- Joins a swivelling post to the two long tubes of a suction frame, at the end of a robot's boom. Every gram here loads the wrist.
- Datum: post axis, and the post's lower end face, on which the part lies from below.
- Post: 100 mm outside, 56 mm bore, six M8 threads on an 82 mm circle, the first on +x.
- Tubes: 50 mm square, along x, centred at y = ±205, under the part. Each is held by M8 screws at x = −120, 22 and 120.
- A 20 mm cup stem passes up at x = 74, y = −60.
- An ejector stands on top, with two M6 screws at x = ±100, y = 135; its foot is 220 × 60 mm.
- Load: 35 kg of frame and blank at 2 g; swivel torque up to 300 Nm.
- Oil mist.
- Yearly need: 400.

All the neighbours lie on two parallel faces, so a flat plate does the job: 12 mm of 6061-T6, laser-cut, drilled and tapped. It is 460 mm wide, out to the tubes' outer sides, and 300 mm long, which leaves 30 mm beyond the end screws.

Each tube hangs on with about 350 N at y = 205. At the post's edge, 155 mm inward, that is 54 Nm on a section 217 mm wide, or 10 MPa. There is metal to spare beside the post, so two arcs of 150 mm radius waist the plate to 200 mm and save 0.5 kg. They stay clear of the ejector's foot.

The stem passes through a 26 mm hole with 3 mm of air all round, and almost 23 mm of metal remains between it and the waist. The ejector's M6 threads go through the plate. The centre hole continues the post's 56 mm bore.

The model, in CadQuery:

```python
"""Cross plate. The post's axis stands at x = 1450, y = 0, and its lower end face at z = 12; the plate's underside is at z = 0."""

import cadquery as cq

CLEARANCE = {3: 3.4, 4: 4.5, 5: 5.5, 6: 6.6, 8: 9, 10: 11, 12: 13.5, 16: 17.5, 20: 22, 24: 26}

BOOM_TIP = 1450
POST_BORE = 56
POST_CIRCLE = 41
CROSS_PLATE = (300, 460, 12)
WAIST_D, WAIST = 300, 200  # the plate is waisted beside the post, to spare the wrist
SPINE_Y = 205
CROSS_ARMS = ((968, -490, 315), (1472, -240, 660), (2168, -440, 800))  # place along the boom, and its two ends
CUPS = ((0, -450, -1), (0, 275, 1), (1, -60, 1), (1, 620, -1), (2, 760, 1), (2, -400, 1))  # arm, place on it, side
STEM_OFFSET = 52
STEM_D = 20
EJECTOR_Y = 135
EJECTOR_BOLT_D = 6

length, width, thickness = CROSS_PLATE
arm_x = CROSS_ARMS[1][0] - BOOM_TIP  # from the post's axis

plate = (
    cq.Workplane("XY", origin=(BOOM_TIP, 0, 0))
    .box(length, width, thickness, centered=(True, True, False))
    .edges("|Z")
    .fillet(15)
    .faces(">Z")
    .workplane(origin=(BOOM_TIP, 0, thickness))
    .hole(POST_BORE)
    .pushPoints([(side * (WAIST + WAIST_D) / 2, 0) for side in (-1, 1)])
    .hole(WAIST_D)
    # post foot screws
    .polarArray(POST_CIRCLE, 0, 360, 6)
    .hole(CLEARANCE[8])
    # spine and middle screws
    .pushPoints([(x, y) for x in (-120, 120, arm_x) for y in (-SPINE_Y, SPINE_Y)])
    .hole(CLEARANCE[8])
    # room for the cup's stem
    .pushPoints([(arm_x + STEM_OFFSET, CUPS[2][1])])
    .hole(STEM_D + 6)
    # ejector threads, through the plate
    .pushPoints([(-100, EJECTOR_Y), (100, EJECTOR_Y)])
    .hole(EJECTOR_BOLT_D)
)

result = plate
```
